- Job: the fixed foot of a six-axis robot arm; it carries the main upright axis. 2,000 a year.
- Datum: floor level on that axis, z up.
- Floor: eight M24 anchors at (±300, ±355) and (±355, ±300); 20 mm pins at (-245, 385) and (245, -385).
- Reducer: seats at z 228, pilot 220 × 5, sixteen M16 threads on a 300 circle that open downward.
- Cable tube: 108 outside, pressed in on the axis.
- End stop: a 45 mm pin at x -300 slides ±111 in y, its foot at z 190. Its cover seats at z 308 on seven M12 screws, 42 apart, at x -347.
- Connector box: face at x 365, four M6 at y ±173, z 125 ± 78.
- Inside the box, on the same face: a cable grommet in a 110 hole at y 80, z 125; a resolver board on five M3 spacers, one at y -80, z 125 and four at y -80 ± 55, z 125 ± 43; an earth tag on an M6 screw at y 0, z 70.
- Under the deck: two harness rings on M10 studs at (0, 182) and (-176, -47).
- Reducer oil: a 240 × 2 O-ring in the joint at z 228, and an M18 × 1.5 drain plug under the deck at (-85, 0).
- A lug sweeps out to radius 327 between z 233 and 282.
- Loads: 50 kN m of tilt, 12 kN m of twist. When the lug runs into the end stop at top speed, about 300 kN on the pin at z 257, and so about 90 kN m of twist. Dust and hose water.

Tilt governs the deck. Sixteen screws on a 300 circle see at most 4 × 50,000 / (16 × 0.3) = 42 kN each, so the deck under the reducer is 34 mm thick and faced below for their heads.

From the deck an eight-sided cone, with walls about 20 mm thick, spreads the load to the anchors. A cored sand casting in ductile iron gives this hollow shape in one piece and pays for its pattern at 2,000 a year. The foot touches the floor only on pads at its four corners, 30 mm thick at the anchors. Between them it is relieved by 12, so it sits firmly and little is milled.

A tower at the rear holds the stop's track, 45.4 wide and sunk 14 into its floor. Its back wall rises to z 308 for the cover and stays outside the lug's sweep. A tunnel at the front leads to the connector box, with a 110 mm hole for the cables. Four windows in the cone give access to the harness once the foot is bolted down.

A run into the stop governs the tower. Track and cover share the 300 kN about evenly. The end of the track bears 150,000 / (45 × 14) = 240 MPa. The cover pulls 47 inward of the back wall's middle and twists the wall, 26 thick at its top, to 3 × 150,000 × 47 / (285 × 26²) = 110 MPa. Ductile iron 400-15 yields at 250 MPa, and at 145 in shear, so both hold.

Without a drain the track would hold water and dust 14 deep, which can jam the pin. So two 12 mm holes lead through the track's 14 mm floor, at x -300, y ±111, into the hollow below, which is open to the ground. There is one at each end, as the pin covers a hole when it rests there.

The model, in CadQuery:

```python
"""Base."""

import math
import cadquery as cq

DRAFT = 1.5
STOCK = 4
LEAD = 0.8  # lead-in chamfer of seats and spigots
GASKET = 0.8
PITCH = {3: 0.5, 4: 0.7, 5: 0.8, 6: 1, 8: 1.25, 10: 1.5, 12: 1.75, 16: 2, 20: 2.5}
CLEAR = {3: 3.4, 4: 4.5, 5: 5.5, 6: 6.6, 8: 9, 10: 11, 12: 13.5, 16: 17.5, 24: 25}
CENTRE = ((0, 0),)


def polar(radius, angle):
    return radius * math.cos(math.radians(angle)), radius * math.sin(math.radians(angle))


def corners(wide, high):
    return tuple((i * wide / 2, j * high / 2) for i, j in ((1, 1), (-1, 1), (-1, -1), (1, -1)))


def rounded(points):
    """The corners of a polygon as (start, middle, end); a point's third number is its radius."""
    out = []
    for a, b, c in zip([points[-1], *points], points, [*points[1:], points[0]]):
        tip, radius = cq.Vector(*b[:2]), b[2]
        back, on = ((cq.Vector(*p[:2]) - tip).normalized() for p in (a, c))
        half, inward = back.getAngle(on) / 2, (back + on).normalized()
        leg = radius / math.tan(half)
        turn = (tip + back * leg, tip + inward * (radius / math.sin(half) - radius), tip + on * leg)
        out.append([(p.x, p.y) for p in turn])
    return out


def outline(points, z):
    """The closed wire of a polygon with rounded corners."""
    turns = rounded(points)
    path = cq.Workplane("XY", origin=(0, 0, z)).moveTo(*turns[-1][-1])
    for start, middle, end in turns:
        path = path.lineTo(*start).threePointArc(middle, end)
    return path.close()


def oblong(wide, high, radius, x=0, y=0):
    return [(x + u, y + v, radius) for u, v in corners(wide, high)]


def prism(points, z0, z1):
    return outline(points, z0).extrude(z1 - z0)


def lofted(levels):
    """A ruled body through (height, outline) levels."""
    return cq.Workplane(obj=cq.Solid.makeLoft([outline(points, z).val() for z, points in levels], True))


def inset(points, by):
    """The outline, drawn anticlockwise, with each side moved inward."""
    out = []
    for a, b, c in zip([points[-1], *points], points, [*points[1:], points[0]]):
        m, n = (cq.Vector(p[1] - q[1], q[0] - p[0]).normalized() for p, q in ((a, b), (b, c)))
        step = (m + n) * (by / (1 + m.dot(n)))
        out.append((b[0] + step.x, b[1] + step.y, max(b[2] - math.copysign(1, m.cross(n).z) * by, 2)))
    return out


def lug(points, z0, z1, edge=0):
    """A cast pad that narrows by the draft from z0 to z1, where its edge is bevelled."""
    lean, way = abs(z1 - z0) * math.tan(math.radians(DRAFT)), math.copysign(edge, z1 - z0)
    return lofted([(z0, points), (z1 - way, inset(points, lean)), *([(z1, inset(points, lean + edge))] if edge else [])])


def bore(d, deep):
    """The tool of a bore along z, with a lead-in chamfer at its mouth in the origin."""
    r = d / 2
    profile = [(0, -deep), (r, -deep), (r, -LEAD), (r + LEAD, 0), (0, 0)]
    return cq.Workplane("XZ").polyline(profile).close().revolve(360, (0, 0), (0, 1))


def tapped(body, face, spots, d, engaged, spare=2):
    """Tapped holes for a thread that goes in by engaged; tap and drill each go spare pitches further."""
    pitch = PITCH[d]
    deep = math.ceil(engaged + spare * pitch)
    return body.copyWorkplane(face).pushPoints(spots).cboreHole(d - pitch, d, deep, math.ceil(deep + spare * pitch))


def facing_down(x, y, z):
    return cq.Workplane(cq.Plane((x, y, z), (1, 0, 0), (0, 0, -1)))


THIN_CORD = 2
FACE_RING = 240  # bore of the O-ring in the joint face
BIG_PLUG = (18, 1.5, 10)
GUIDE_STUD = (10, 14)
PILOT_HIGH = 5
A1_PILOT = 220
A1_SCREWS = (16, 300, 16, 34)  # count, circle, thread, and what they clamp
EARTH_TAG = (6.4, 14, 1.6)

FOOT, FOOT_SIDE, FOOT_THICK, FOOT_RELIEF, FOOT_PAD = 830, 580, 30, 12, 222
BASE_TOP, BASE_WALL = 228, 18
BASE_DECK = BASE_TOP - A1_SCREWS[-1]
BASE_LEVELS = ((FOOT_THICK - 2, 356, 206), (200, 216, 92))  # height, distance of the four main faces, their half width
WINDOW_WIDE, WINDOW_HIGH, WINDOW_UP = 116, 74, 130
TOWER_BACK, TOWER_WALL, TOWER_WIDE, TOWER_TOP, TOWER_FLOOR = -368, -332, 334, 308, 204
TOWER_MIDDLE = (TOWER_BACK + TOWER_WALL) / 2 + 3
TUNNEL_END, TUNNEL_WIDE, TUNNEL_HIGH, TUNNEL_UP, BOX_FLANGE = 365, 370, 180, 125, 10
ANCHORS = corners(600, 710) + corners(710, 600)  # for M24
LOCATING_PINS, TOOLING_HOLES = ((-245, 385), (245, -385)), corners(300, 780) + corners(100, 780)
TUBE_SEAT = 108
STOP_MIDDLE = -300
STOP_D = 45
STOP_SUNK = 14
STOP_TRAVEL = 111
STOP_PLAY = 0.4
BOARD_WIDE, BOARD_HIGH, BOARD_SIDE = 120, 96, -80
BOARD_HOLES = corners(BOARD_WIDE - 10, BOARD_HIGH - 10) + ((0, 0),)
BOARD_SPACER = (3, 6)  # thread, stud
ENTRY_SIDE, ENTRY_D = 80, 110
LOOP_RADIUS = 182


def octagon(far, half, radius):
    return [(*p, radius) for p in ((far, -half), (far, half), (half, far), (-half, far), (-far, half), (-far, -half), (-half, -far), (half, -far))]


def mirrored(half):
    """A whole outline from its half on one side of the x axis."""
    return [*half, *((x, -y, r) for x, y, r in half[::-1])]


def base_skin():
    far, half = FOOT / 2, FOOT_SIDE / 2
    side = [(-TOWER_BACK + 6, 165, 20), (far, FOOT_PAD - 8, 20), (far, half, 20), (half, far, 20)]
    pad = [(far, FOOT_PAD, 8), (far, half, 20), (half, far, 20), (FOOT_PAD, far, 8), (FOOT_PAD, 340, 8), (340, FOOT_PAD, 8)]
    base = lug(mirrored(side + [(-x, y, r) for x, y, r in side[::-1]]), FOOT_RELIEF, FOOT_THICK, edge=3)
    foot = lug(inset(pad, 1), FOOT_RELIEF, 0)
    for turn in range(0, 360, 90):
        base = base.union(foot.rotate((0, 0, 0), (0, 0, 1), turn))
    base = base.union(lofted([(z, octagon(far, half, 45)) for z, far, half in BASE_LEVELS]))
    base = base.union(cq.Workplane("XY", origin=(0, 0, 180)).circle(412 / 2).extrude(BASE_TOP - 180, taper=DRAFT))
    tower = mirrored([(-140, 46, 12), (-261, TOWER_WIDE / 2, 24), (TOWER_BACK, TOWER_WIDE / 2, 24)])
    base = base.union(lug(tower, FOOT_THICK - 2, TOWER_FLOOR))
    wall = oblong(TOWER_WALL - TOWER_BACK - 5, TOWER_WIDE - 44, 12, TOWER_MIDDLE)
    base = base.union(lug(wall, TOWER_FLOOR, TOWER_TOP))
    tunnel = mirrored([(TUNNEL_END + 8, TUNNEL_WIDE / 2 + 8, 12), (290, TUNNEL_WIDE / 2 + 8, 20), (150, 70, 12)])
    return base.union(lug(tunnel, FOOT_THICK - 4, TUNNEL_UP + TUNNEL_HIGH / 2 + 3, edge=3))


def base_hollow():
    (low, *wide), (_, *narrow) = BASE_LEVELS
    bottom = inset(octagon(*wide, 50), BASE_WALL * 1.3)
    room = lofted([(-30, inset(bottom, 2)), (FOOT_RELIEF, bottom), (low, inset(bottom, 1)), (BASE_DECK - STOCK, inset(octagon(*narrow, 50), BASE_WALL))])
    room = room.union(cq.Workplane("XY", origin=(0, 0, 150)).circle(TUBE_SEAT / 2 - STOCK).extrude(BASE_TOP + 30 - 150))
    for turn, window_wide in ((135, WINDOW_WIDE), (225, WINDOW_WIDE), (51, WINDOW_WIDE - 36), (309, WINDOW_WIDE - 36)):
        window = (
            cq.Workplane("YZ", origin=(170, 0, WINDOW_UP))
            .rect(window_wide, WINDOW_HIGH)
            .extrude(335 - 170)
            .edges("|X")
            .fillet(16)
        )
        room = room.union(window.rotate((0, 0, 0), (0, 0, 1), turn))
    tunnel = mirrored([(TUNNEL_END - 16, TUNNEL_WIDE / 2 - 12, 10), (296, TUNNEL_WIDE / 2 - 12, 10), (172, 64, 10)])
    room = room.union(prism(tunnel, FOOT_THICK + 2, TUNNEL_UP + TUNNEL_HIGH / 2 - 10))
    tower = mirrored([(-170, 46, 14), (-271, TOWER_WIDE / 2 - 20, 14), (TOWER_BACK + 18, TOWER_WIDE / 2 - 20, 14)])
    room = room.union(prism(tower, FOOT_THICK + 2, TOWER_FLOOR - STOP_SUNK - 14))
    entry = cq.Workplane("YZ", origin=(TUNNEL_END - 40, ENTRY_SIDE, TUNNEL_UP)).circle(ENTRY_D / 2 - STOCK).extrude(70)
    return room.union(entry)


piece = base_skin().cut(base_hollow())

# seat of the A1 screws
piece = piece.cut(cq.Workplane("XY", origin=(0, 0, BASE_DECK - STOCK)).circle(332 / 2).extrude(STOCK))

# A1 pilot, its O-ring groove and the cable tube seat
piece = piece.cut(bore(A1_PILOT, PILOT_HIGH + 1).translate((0, 0, BASE_TOP)))
groove = FACE_RING + THIN_CORD
piece = piece.cut(
    cq.Workplane("XY", origin=(0, 0, BASE_TOP))
    .circle((groove + 1.5 * THIN_CORD) / 2)
    .circle((groove - 1.5 * THIN_CORD) / 2)
    .extrude(-0.8 * THIN_CORD)  # it squeezes its O-ring by a fifth
)
piece = piece.cut(bore(TUBE_SEAT, 30).translate((0, 0, BASE_TOP - PILOT_HIGH - 1)))

# track of the trailing stop
track = oblong(STOP_D + STOP_PLAY, STOP_D + 2 * STOP_TRAVEL, STOP_D / 2, STOP_MIDDLE)
piece = piece.cut(prism(track, TOWER_FLOOR - STOP_SUNK, TOWER_FLOOR))
piece = (
    piece.copyWorkplane(cq.Workplane("XY", origin=(STOP_MIDDLE, 0, TOWER_FLOOR - STOP_SUNK)))
    .pushPoints([(0, STOP_TRAVEL), (0, -STOP_TRAVEL)])
    .hole(12, 15)  # through the track's floor into the hollow
)

# connector box face and cable entry
piece = piece.cut(
    cq.Workplane("YZ", origin=(TUNNEL_END, 0, TUNNEL_UP + 9))
    .rect(TUNNEL_WIDE + 90, TUNNEL_HIGH + 24)
    .extrude(10)
)
piece = piece.cut(
    bore(ENTRY_D, 18)
    .rotate((0, 0, 0), (0, 1, 0), 90)
    .translate((TUNNEL_END, ENTRY_SIDE, TUNNEL_UP))
)

# A1 screws
count, circle, thread, grip = A1_SCREWS
piece = (
    piece.copyWorkplane(cq.Workplane("XY", origin=(0, 0, BASE_TOP)))
    .polarArray(circle / 2, 0, 360, count)
    .hole(CLEAR[thread], grip + 1)
)

# anchors, locating pins and tooling
for spots, d in ((ANCHORS, CLEAR[24]), (LOCATING_PINS, 20), (TOOLING_HOLES, CLEAR[8])):
    piece = piece.copyWorkplane(cq.Workplane("XY", origin=(0, 0, FOOT_THICK))).pushPoints(spots).hole(d)

# tower cover
tower_face = cq.Workplane("XY", origin=(TOWER_MIDDLE, 0, TOWER_TOP))
piece = tapped(piece, tower_face, [(0, 42 * k) for k in range(-3, 4)], 12, 35 - 12)

# connector box, board standoffs and earth point
tunnel_face = cq.Workplane("YZ", origin=(TUNNEL_END, 0, TUNNEL_UP))
board_face = cq.Workplane("YZ", origin=(TUNNEL_END, BOARD_SIDE, TUNNEL_UP))
piece = tapped(piece, tunnel_face, corners(TUNNEL_WIDE - 24, TUNNEL_HIGH - 24), 6, 20 - (BOX_FLANGE + GASKET))
piece = tapped(piece, board_face, BOARD_HOLES, *BOARD_SPACER)
piece = tapped(piece, tunnel_face, [(0, -55)], 6, 10 - EARTH_TAG[2], spare=1.6)  # the shortest hole

# A1 drain
d, pitch, length = BIG_PLUG
piece = (
    piece.copyWorkplane(facing_down(-85, 0, BASE_DECK))
    .pushPoints(CENTRE)
    .cboreHole(d - pitch, d, length + 2 * pitch, 30)
)

# harness guides
for angle in (90, 195):
    piece = tapped(piece, facing_down(*polar(LOOP_RADIUS, angle), BASE_DECK - STOCK), CENTRE, *GUIDE_STUD)

result = piece
```
